Each small servo motor in a robot's arm stands shaft down on a plate of this kind, by which its belt is tensioned. Datum: the motor's axis, x along the belt.

- Motor: 40 mm square, pilot 30 mm and 2.5 high, flange 6 thick, two M4 screws on a 46 mm circle, at 135° and 315° seen from above.
- Two supports, 10 wide, at y = ±34.5, with M4 threads at x = ±14. At one of the two motors, both supports step up 25.4 mm from the axis.
- Tensioning travel: 2 mm each way along x.
- Sheet brackets stand on both sides, 79 mm apart, and stay on while the belt is tensioned.
- Belt pull: up to 100 N.
- The motor runs under a closed cover and must lose its heat through this part.
- 600 a year, two to a robot.

Heat and a flat shape point to aluminium: 6 mm 6061, laser-cut, with the motor's two M4 threads drilled and tapped in a jig. Six millimetres gives the M4 x 12 screws their full 6 mm of thread below the motor's flange, and a solid path for the heat out to both supports.

The plate is 78.4 mm wide, so it slides between the brackets with 0.3 mm on each side. Sideways its slots meet their screws first, after 0.25 mm, and the supports' flat tops keep the motor's shaft square to the belt. Along the belt it is 44 mm long. At the end of its travel it reaches 24 mm from the axis, and still clears the step.

Four slots, 4.5 wide with 4 mm between their end centres, give the travel. Their screws lie beside the motor's body, where a key reaches them. The 30.4 mm hole clears the pilot by 0.4 mm, since tensioning sets the final position anyway.

The model, in CadQuery:

```python
"""Motor plate."""

import cadquery as cq

CLEAR = {3: 3.4, 4: 4.5, 5: 5.5, 6: 6.6, 8: 9}
CUT_PLAY = 0.4
FRAME_40 = dict(side=40, corner=54, pilot=30, pilot_h=2.5, pcd=46, shaft=8, shaft_l=25, core=18, encoder=22)
STAND_T = 10
STAND_Y = 34.5
MOTOR_PLATE_L, MOTOR_PLATE_T, MOTOR_PLATE_SCREW_X, TRAVEL = 44, 6, 14, 4
MOTOR_PLATE_PLAY = 0.3  # to each deck bracket, so that a plate slides between them to tension its belt

MOTOR_PLATE_SCREWS = [(x, y) for x in (-MOTOR_PLATE_SCREW_X, MOTOR_PLATE_SCREW_X) for y in (-STAND_Y, STAND_Y)]


def slots(points, thickness):
    """Slots along x that let a belt be tensioned."""
    return cq.Workplane("XY").pushPoints(points).slot2D(TRAVEL + CLEAR[4], CLEAR[4]).extrude(thickness)


half = STAND_Y + STAND_T / 2 - MOTOR_PLATE_PLAY
plate = (
    cq.Workplane("XY")
    .box(MOTOR_PLATE_L, 2 * half, MOTOR_PLATE_T, centered=(True, True, False))
    .edges("|Z")
    .fillet(3)
    .faces(">Z")
    .workplane(origin=(0, 0, MOTOR_PLATE_T))
    .hole(FRAME_40["pilot"] + CUT_PLAY)
    .faces(">Z")
    .workplane(origin=(0, 0, MOTOR_PLATE_T))
    .polarArray(FRAME_40["pcd"] / 2, -45, 360, 2)
    .hole(4)
    .cut(slots(MOTOR_PLATE_SCREWS, MOTOR_PLATE_T))
)

result = plate
```
